Three of these hold a probe head off wet steel plate and slide over it as the head travels. Small actuators raise and lower them. That makes six a year.

Heights are from the tip, with the foot down. An M4 threaded block, 9 mm high, is centred at 55 mm on two feet and 57 mm on the third, with a 3.2 mm lock nut on top. The foot must be adjustable by 1.5 mm either way in the block. Below, it slides in a guide with a 4.1 mm bore, from 8 to 17 mm (10 to 19 on the third).

It rises 18 mm, so two tips leave their guides and must find the 6.1 mm funnel again. The actuator pulls 12 mm to one side, with 45 N if it jams. Above, the frame leaves room for a foot no longer than 67 mm.

A plain 4 mm rod fits both neighbours: it runs in the 4.1 mm guide and takes the M4 thread without a step. Stainless 303 stands water and threads well, and bright bar needs no turning along its length.

The foot is 65.5 mm long. Wound up by 1.5 mm, it has its top at 67 mm, which is all the room that the frame leaves; a 66.5 mm foot would reach 68 mm and could strike the frame when raised. The way down is settled by the third foot. There a 3.2 mm lock nut ends at 64.7 mm and would leave only 0.8 mm for adjustment, 0.7 mm too little. So a thin M4 lock nut, 2.2 mm high, is asked of the block's designer for all three feet: on the third it ends at 63.7 mm and leaves 1.8 mm. The thread runs 23 mm down from the top, so it reaches well below the block.

The lower end is rounded to 1.5 mm. This lets it slide over the plate and slip back into the funnel after it has left the guide.

A jammed actuator bends the foot with 45 x 12 = 540 N mm. At the thread's root, about 3.14 mm, that is 178 MPa, still below the yield of 303.

The part in OpenSCAD (millimetres):

```openscad
// Foot.

$fn = 96;

FOOT_D = 4;
FOOT_L = 65.5;  // for a lock nut 2.2 high; wound up by 1.5, the top still clears the frame
FOOT_TIP_R = 1.5;

r = FOOT_D / 2;

// Points of an arc about c, from angle a0 to a1.
function arc(c, radius, a0, a1, steps = 24) =
    [for (i = [0:steps])
        let (a = a0 + (a1 - a0) * i / steps)
        c + radius * [cos(a), sin(a)]];

rotate_extrude()
    polygon(concat(
        [[0, 0]],
        arc([r - FOOT_TIP_R, FOOT_TIP_R], FOOT_TIP_R, -90, 0),
        [[r, FOOT_L - 0.5], [r - 0.5, FOOT_L], [0, FOOT_L]]
    ));
```
